- Drives the camera lift of a pipe crawler, and must hold the raised camera with the motor off.
- Datum: the point on the worm's axis under the wheel's axis; x away from the motor.
- Wheel: throated bronze, module 1.25, 28 teeth, cut for a one-start right-hand worm of 15 mm pitch diameter, 25 mm between axes.
- Motor shaft: 6 mm, ending at x = -6, with a flat from x = -15.
- Ball thrust bearings, 6 x 12 x 4.5: one from x = -20.5 to -16, one from 7.5 to 12.
- Bronze bush, 5.98 mm bore, from x = 12 to 17.
- Peak torque at the wheel: 15 N m, which is 860 N of thrust either way.
- Greased, in a dry gas-filled hull. 150 a year.

The wheel fixes the thread, and the thread holds the load. One start of module 1.25 on 15 mm climbs at 4.8 degrees. Greased steel on bronze has a friction of about 0.13, or 7.4 degrees, so the wheel can't drive the worm.

I turn it from heat-treated 42CrMo4 and cut the thread in the same chucking. Thread and journal then run true to each other, and nothing is hardened afterwards that could warp. The thread is 14 mm long, about 3.6 turns. Behind it the body is 11.7 mm thick, just under the thread's root, so the tool runs out freely.

The 860 N of thrust goes from the end faces into the two thrust bearings and not into the motor's shaft. Between them the worm has 0.05 mm of play. The front journal is 5.93 mm, which passes through the thrust bearing and leaves 0.05 mm in the bush.

A 6 mm bore, 11 mm deep, takes the motor's shaft. An M3 set screw, 3.5 mm from the rear face, presses on its flat.

The model, in CadQuery:

```python
"""Worm. One start, right-handed. It is drawn along z, which is the brief's x: z = 0 lies under the wheel's axis, and +z points away from the motor. Here +x points out from the worm's axis, to a gap of the thread at z = 0 and to the set screw."""

import math
import cadquery as cq

WORM_PLAY = 0.06
LIFT_X = 110
WORM_M = 1.25
WORM_D = 15
WORM_L = 14
BRACKET_X = (88, 127)
WORM_BUSH_X = 122
JOURNAL_D = 6
THRUST_T = 4.5
LIFT_MOTOR_PILOT = (18, 1.5)
WORM_BACK = BRACKET_X[0] + LIFT_MOTOR_PILOT[1] + THRUST_T

WORM_LEAD, WORM_ROOT, WORM_SCREW_X = math.pi * WORM_M, WORM_D - 2.5 * WORM_M, WORM_BACK + 3.5

flank, tip = math.tan(math.radians(20)), WORM_D / 2 + WORM_M
gap = [(r, WORM_LEAD / 4 + WORM_PLAY + (r - WORM_D / 2) * flank) for r in (WORM_ROOT / 2, tip + 0.3)]
helix = cq.Wire.makeHelix(WORM_LEAD, WORM_LEAD, WORM_D / 2)
groove = (
    cq.Workplane("XZ")
    .polyline([(r, -h) for r, h in gap] + gap[::-1])
    .close()
    .sweep(cq.Workplane(obj=helix), isFrenet=True)
)

# The shaft's radii and ends; square outside corners get a chamfer.
edge = 0.4
back, front = WORM_BACK - LIFT_X, BRACKET_X[1] - 0.5 - LIFT_X
hub_r, collar_r, journal_r = (WORM_ROOT - 0.2) / 2, 11 / 2, (JOURNAL_D - 0.07) / 2
shoulder = WORM_BUSH_X - THRUST_T - 0.05 - LIFT_X
collar_edge = 0.4 * (shoulder - WORM_L / 2)

worm = (
    cq.Workplane("XZ")
    .polyline([
        (0, back),
        (hub_r - edge, back),
        (hub_r, back + edge),
        (hub_r, -WORM_L / 2),
        (tip - edge, -WORM_L / 2),
        (tip, -WORM_L / 2 + edge),
        (tip, WORM_L / 2 - edge),
        (tip - edge, WORM_L / 2),
        (collar_r, WORM_L / 2),
        (collar_r, shoulder - collar_edge),
        (collar_r - collar_edge, shoulder),
        (journal_r, shoulder),
        (journal_r, front - edge),
        (journal_r - edge, front),
        (0, front),
    ])
    .close()
    .revolve(360, (0, 0, 0), (0, 1, 0))
)
for k in range(-3, 3):
    worm = worm.cut(groove.translate((0, 0, k * WORM_LEAD)))

bore = cq.Workplane("XY", origin=(0, 0, back)).circle(6 / 2).extrude(11)
screw = cq.Workplane("YZ", origin=(0, 0, WORM_SCREW_X - LIFT_X)).circle(3 / 2).extrude(6)
worm = worm.cut(bore).cut(screw)

result = worm
```
